Design the upper arm of a hand-cranked scissor jack that lifts a 240 N instrument hood. Two identical arms, one turned round, hang from 8 mm pins 36 mm apart in a saddle 33 mm wide inside. They must always keep equal angles to each other.

Each arm is 165 mm from its saddle pin to a 20 mm elbow pin. There it sits between the sides of the lower arm, which are also 33 mm apart. A 12 mm screw runs level through both elbow pins and on outward, with parts up to 19 mm in diameter outboard of the pin. The arms swing from 29 to 69 degrees below level.

At the lowest position each arm is compressed with 250 N, and bumps can treble that. The jack stands in the open over wet grass. Quantity: 10 a year.

I fold a channel from 2 mm mild steel, 32 mm wide, which leaves 0.5 mm each side in the saddle and in the lower arm. At 750 N the 8 mm holes bear with 750 / (2 x 2 x 8) = 23 MPa, so the sheet could be thinner for strength. At 2 mm it also gives usable teeth.

Those teeth keep the angles equal. Each side carries a four-tooth sector about the saddle pin, module 2 on an 18 mm pitch radius, half the pin distance. The teeth are 20° apart, enough for the 40° swing. The two sides' sectors are offset by half a tooth, so the arm meshes with a copy of itself turned round and one part serves both places.

The web stops 28 mm short of each hole. Carried on to the elbow, it would lie across the screw when the arm is steep.

The holes are reamed in line after folding, because a fold can't place them accurately enough. Black paint protects the rest.

The part in CadQuery (millimetres):

```python
"""Upper arm, drawn upside down: the saddle pin's hole is at the origin, the elbow pin's lies along +x, and the web is below.

In the jack the web is on the upper side."""

from math import acos, cos, degrees, pi, radians, sin, tan
import cadquery as cq

ARM_L = 165  # between the eyes
ARM_T = 2
ARM_EAR = 14  # radius
ARM_WEB_END = 28
UPPER_W = 32
JACK_PINS = 36  # between the two pins of foot and saddle
SECTOR_MODULE = 2  # the arms mesh at foot and saddle, so both sides keep one angle
SECTOR_TEETH = 4
SECTOR_FROM = 95  # degrees from the arm to its first tooth
SECTOR_BACKLASH = 0.4
PIN_HOLE = 8
TRUNNION_HOLE = 20


def channel(length, w, h, t):
    """A folded U along x, w wide, standing h up from z = 0, with an inside radius of t."""
    outside = cq.Workplane("XY").box(length, w, h, centered=(False, True, False)).edges("|X and <Z").fillet(2 * t)
    inside = (
        cq.Workplane("XY", origin=(0, 0, t))
        .box(length, w - 2 * t, h, centered=(False, True, False))
        .edges("|X and <Z")
        .fillet(t)
    )
    return outside.cut(inside)


SECTOR_PITCH = 360 * SECTOR_MODULE / JACK_PINS  # degrees from tooth to tooth


def sector(plane, first):
    """Involute teeth of 20 degrees about the plane's origin, the first at that angle."""
    pitch, pressure = JACK_PINS / 2, radians(20)
    root, base, tip = pitch - 1.25 * SECTOR_MODULE, pitch * cos(pressure), pitch + SECTOR_MODULE

    def at(radius, angle):
        return radius * cos(radians(angle)), radius * sin(radians(angle))

    def half(radius):
        roll = acos(min(base / radius, 1))
        return degrees((pi * SECTOR_MODULE - SECTOR_BACKLASH) / 4 / pitch + tan(pressure) - pressure - tan(roll) + roll)

    outline = plane.moveTo(0, 0)
    for k in range(SECTOR_TEETH):
        middle = first + k * SECTOR_PITCH
        outline = (
            outline.lineTo(*at(root, middle - half(root)))
            .lineTo(*at(base, middle - half(base)))
            .threePointArc(at(pitch, middle - half(pitch)), at(tip, middle - half(tip)))
            .lineTo(*at(tip, middle + half(tip)))
            .threePointArc(at(pitch, middle + half(pitch)), at(base, middle + half(base)))
            .lineTo(*at(root, middle + half(root)))
        )
    return outline.close()


width = UPPER_W

arm = channel(ARM_L - 2 * ARM_WEB_END, width, 2 * (ARM_EAR + ARM_T), ARM_T).translate(
    (ARM_WEB_END, 0, -ARM_EAR - 2 * ARM_T)
)
for k, side in enumerate((width / 2 - ARM_T, -width / 2)):
    plane = cq.Workplane("XZ", origin=(0, -side, 0))
    plate = plane.center(ARM_L / 2, 0).slot2D(ARM_L + 2 * ARM_EAR, 2 * ARM_EAR).extrude(ARM_T)
    teeth = sector(cq.Workplane("XZ", origin=(0, -side, 0)), SECTOR_FROM + k * SECTOR_PITCH / 2).extrude(ARM_T)
    arm = arm.union(plate.union(teeth))

arm = arm.cut(cq.Workplane("XZ").circle(PIN_HOLE / 2).extrude(width, both=True))
arm = arm.cut(cq.Workplane("XZ").moveTo(ARM_L, 0).circle(TRUNNION_HOLE / 2).extrude(width, both=True))

result = arm
```
